- Plugs a hole in the end wall of an oil separator tank, carries a float, and forms the seat that the float opens when oil has gathered.
- Datum: centre of the hole, on the tank's outer face; x into the tank, z up.
- Tank: hole Ø36 through a 6 mm wall; M5 threads 11 deep, 27 to each side.
- Float: lever 8 wide, on a Ø3 × 20 pin at x 17, z 2. Its Ø7 rubber pad meets the seat at x 15, z −8. When open, its heel rests on the body at x 10.
- The float can lift with 6.9 N mm about the pin.
- Across the seat: up to 1.4 bar, tank side higher.
- Suction pipe: banjo with M10 × 1 bolt, outside; 8 of the bolt's 10 of thread enter the body.
- A cover begins 28 above the centre.
- Yearly need: 3,000.

The seat sets the limits. Suction holds the pad with 0.14 MPa over the seat's land, 10 below the pin. A Ø2 land gives 0.44 N and 4.4 N mm, which the float's 6.9 can overcome. A Ø3 land would give 9.9, and the valve would stay shut. The land is therefore Ø2 round a Ø1.2 jet.

A gravity die casting in A356 joins plug, nozzle and fork. Joint face, spigot and seat are milled in one holding, so the seat stands true to the wall.

The spigot is Ø35.8 and ends at x 10, where the float's heel stops. An O-ring groove of 39 inside diameter surrounds the hole. The fork leaves 9 for the 8 mm lever, and its Ø2.98 holes grip the pin.

Flange: 68 × 50 × 5, so it ends 3 below the cover. The M10 thread runs on into the spigot, because 5 mm of flange is too short for it.

The model, in build123d:

```python
"""Float valve body."""

from math import radians, tan
from build123d import *

DRAFT = 1
DIE_STOCK = 1.5
DRILL_POINT = 140
CLEAR = {4: 4.5, 5: 5.5, 6: 6.6, 8: 9}
OIL_THREAD = (10, 1)
GROOVE_W = 2.7
GROOVE_DEPTH = 1.5
FLOAT_BORE = 36
FLOAT_RING = 39
FLOAT_SCREW = 27
FLOAT_FLANGE, FLOAT_FLANGE_T, FLOAT_SPIGOT_D, FLOAT_SPIGOT, FLOAT_PORT_DEPTHS = (68, 50), 5, 35.8, 10, (9.5, 12)
FLOAT_JET, FLOAT_SEAT, NOZZLE_D, NOZZLE_LAND, FLOAT_PIVOT = 1.2, (15, -8), 5, 2, (17, 2)  # the float lifts with 6.9 N mm, suction holds it with 4.4 at most
FORK_GAP = 9
FORK_W = 21
FLOAT_PIN_SEAT = 2.98
X, Y, Z = Vector(1, 0, 0), Vector(0, 1, 0), Vector(0, 0, 1)
O = Vector(0, 0, 0)
ADD, CUT = Mode.ADD, Mode.SUBTRACT
STANDING = (Align.CENTER, Align.CENTER, Align.MIN)
SIDES = (1, -1)  # toward +y, toward -y


def facing(at, way, x=None):
    """The place whose z points along way."""
    return Plane(origin=at, x_dir=x, z_dir=way).location


def boss(places, way, d, length, draft=0, mode=ADD):
    """Round bosses; with draft, d holds at the top."""
    with Locations(*[facing(p, way) for p in places]):
        if draft:
            Cone(d / 2 + length * tan(radians(draft)), d / 2, length, align=STANDING, mode=mode)
        else:
            Cylinder(d / 2, length, align=STANDING, mode=mode)


def drill(places, way, d, depth):
    boss(places, way, d, depth, mode=CUT)


def stepped_hole(places, way, steps, mode=CUT, point=DRILL_POINT):
    """Blind holes of (diameter, depth) steps, the last ending in the drill's point."""
    tops = [0, *(depth for _, depth in steps)]
    wall = [corner for top, (d, depth) in zip(tops, steps) for corner in ((top, d / 2), (depth, d / 2))]
    with BuildPart(mode=Mode.PRIVATE) as hole:
        turned([(0, 0), *wall, (tops[-1] + wall[-1][1] / tan(radians(point / 2)), 0)])
    add([facing(p, way) * hole.part for p in places], mode=mode)


def core_hole(d, pitch):
    return round(d - pitch + 0.01, 1)


def pad(plane, at, size, r, amount, draft=0, turn=0, mode=ADD):
    """A rectangle with round corners, or a slot, raised from a plane."""
    with BuildSketch(plane) as outline:
        with Locations(at):
            if 2 * r >= size[1]:
                SlotOverall(*size, rotation=turn)
            elif r:
                RectangleRounded(*size, r, rotation=turn)
            else:
                Rectangle(*size, rotation=turn)
    raise_up(outline.sketch, plane, amount, draft, mode)


def raise_up(sketch, plane, amount, taper=0, mode=ADD):
    """Extrudes an outline from its plane, and drafts the sides."""
    way = plane.z_dir * (1 if amount > 0 else -1)
    with BuildPart(mode=Mode.PRIVATE) as raised:
        extrude(sketch, abs(amount), dir=way)
        if taper:
            draft(raised.faces().sort_by(Axis(O, way))[1:-1], Plane(plane.origin, z_dir=way), taper)
    add(raised.part, mode=mode)


def edges_at(piece, axis, at):
    """The edges that lie in the plane across an axis."""
    return ShapeList(e for e in piece.edges() if all(abs((e @ t).dot(axis) - at) < 0.001 for t in (0, 0.3, 0.7)))


def turned(profile, axis=Axis.Z, rounds=(), mode=ADD):
    """Revolves (length, radius) corners about X or Z; rounds are (corner's number, radius)."""
    plane = Plane.XY if axis == Axis.X else Plane.ZX
    with BuildSketch(plane) as section:
        Polygon(*profile, align=None)
        for k, r in rounds:
            fillet(section.vertices().sort_by_distance((*profile[k], 0))[0], r)
    revolve(section.sketch, axis, mode=mode)


def ring(plane, at, inner, outer, amount, mode=ADD):
    with BuildSketch(plane) as outline:
        with Locations(at):
            Circle(outer / 2)
            Circle(inner / 2, mode=CUT)
    extrude(outline.sketch, amount, mode=mode)


def float_body_casting():
    # Plug with the return valve's nozzle and the float's fork, parted on the stock of its outer face
    (seat_x, seat_z), (pin_x, pin_z) = FLOAT_SEAT, FLOAT_PIVOT
    with BuildPart() as casting:
        pad(Plane.YZ.offset(-FLOAT_FLANGE_T - DIE_STOCK), (0, 0), FLOAT_FLANGE, 20, FLOAT_FLANGE_T + 2 * DIE_STOCK, 2 * DRAFT)
        boss([O], X, FLOAT_BORE + 2, FLOAT_SPIGOT, 2 * DRAFT)
        fillet(edges_at(casting, X, DIE_STOCK), 2)
        for side in SIDES:
            pad(Plane.YZ.offset(FLOAT_SPIGOT), (side * (FORK_W + FORK_GAP) / 4, pin_z), ((FORK_W - FORK_GAP) / 2, 9), 1.5, pin_x + 4 - FLOAT_SPIGOT, 1.5 * DRAFT)
        boss([(FLOAT_SPIGOT, 0, seat_z)], X, NOZZLE_D, seat_x + DIE_STOCK - FLOAT_SPIGOT, 3 * DRAFT)
        fillet(edges_at(casting, X, FLOAT_SPIGOT), 2)
    return casting.part


(seat_x, seat_z), (pin_x, pin_z) = FLOAT_SEAT, FLOAT_PIVOT
mouth = (-FLOAT_FLANGE_T, 0, seat_z)
with BuildPart() as over_seat:
    turned([(seat_x, 0), (seat_x, NOZZLE_LAND / 2), (seat_x - 2, NOZZLE_LAND / 2 + 2), (pin_x, NOZZLE_LAND / 2 + 2), (pin_x, 0)], Axis.X)
with BuildPart() as body:
    add(float_body_casting())
    drill([X * -FLOAT_FLANGE_T], -X, 2 * FLOAT_FLANGE[0], DIE_STOCK)
    ring(Plane.YZ, (0, 0), FLOAT_SPIGOT_D, 2 * FLOAT_FLANGE[0], FLOAT_SPIGOT, CUT)
    ring(Plane.YZ, (0, 0), FLOAT_RING, FLOAT_RING + 2 * GROOVE_W, -GROOVE_DEPTH, CUT)
    add(Pos(Z * seat_z) * over_seat.part, mode=CUT)
    drill([(pin_x, -FORK_W / 2, pin_z)], Y, FLOAT_PIN_SEAT, FORK_W)
    stepped_hole([mouth], X, list(zip((OIL_THREAD[0], core_hole(*OIL_THREAD)), FLOAT_PORT_DEPTHS)))
    drill([mouth], X, FLOAT_JET, FLOAT_FLANGE_T + seat_x)
    drill([Y * (side * FLOAT_SCREW) for side in SIDES], -X, CLEAR[5], FLOAT_FLANGE_T)

result = body.part
```
